Beside a display cabin stands a sign with an A4 card, at reading height. This part is what it stands on. Zero is the floor under the front face of the sign's upright, with y to the rear.

- Upright: aluminium plate, 295 mm wide and 6 mm thick, from y = 0 to 6 mm, resting on this part. It weighs 6.5 kg. Its head slopes back and reaches 1,230 mm high, so its centre of gravity is at y = 46 mm.
- A steel tongue, 4 mm thick and 1 kg, stands in front of the upright from y = -4 to 0 mm and is joined to this part for good. A tab 60 mm wide under its middle reaches 3 mm down.
- Readers' feet and cleaners' mops: nothing beyond 150 mm in front or behind, and as low as possible.
- The sign stands with its back to a wall, on hard, level floors.
- White, like the rest of the sign; 100 a year.

Low and heavy are both wanted, so the foot is a flat 4 mm plate of S235: 295 x 260 mm, about 2.4 kg, and hardly a step for a shoe. It is laser cut, tumbled, welded to the tongue and powder coated white with it.

It is as wide as the upright and reaches 130 mm to either side of its face. The corners have a radius of 20 mm, kinder to shins and mops.

A slot of 60.3 x 4.3 mm takes the tongue's tab and sets its place for welding, so no jig has to measure it. The tab ends 1 mm above the floor, and the underside stays flat.

The price of a short foot is stability. The stand weighs about 9.9 kg, and its centre of gravity is 30 mm behind the upright's face, so 100 mm remain to the rear edge. A push of 97 x 100 / 1,230 = 8 N at the top tips it backwards. The wall behind it has to catch that.

The model, in OpenSCAD:

```openscad
// Sign foot.

$fn = 96;

SIGN_W = 295;
SIGN_FOOT_L = 260;
SIGN_FOOT_FRONT = 130;
SIGN_FOOT_T = 4;
SIGN_FOOT_R = 20;
TONGUE_TAB = 60;

eps = 0.01;

module rounded_rectangle(w, l, r) {
    offset(r)
        square([w - 2 * r, l - 2 * r], center = true);
}

module foot() {
    difference() {
        linear_extrude(SIGN_FOOT_T)
            translate([0, SIGN_FOOT_L / 2 - SIGN_FOOT_FRONT])
                rounded_rectangle(SIGN_W, SIGN_FOOT_L, SIGN_FOOT_R);

        // locates the tongue
        translate([0, -SIGN_FOOT_T / 2, -eps])
            linear_extrude(SIGN_FOOT_T + 2 * eps)
                square([TONGUE_TAB + 0.3, SIGN_FOOT_T + 0.3], center = true);
    }
}

foot();
```
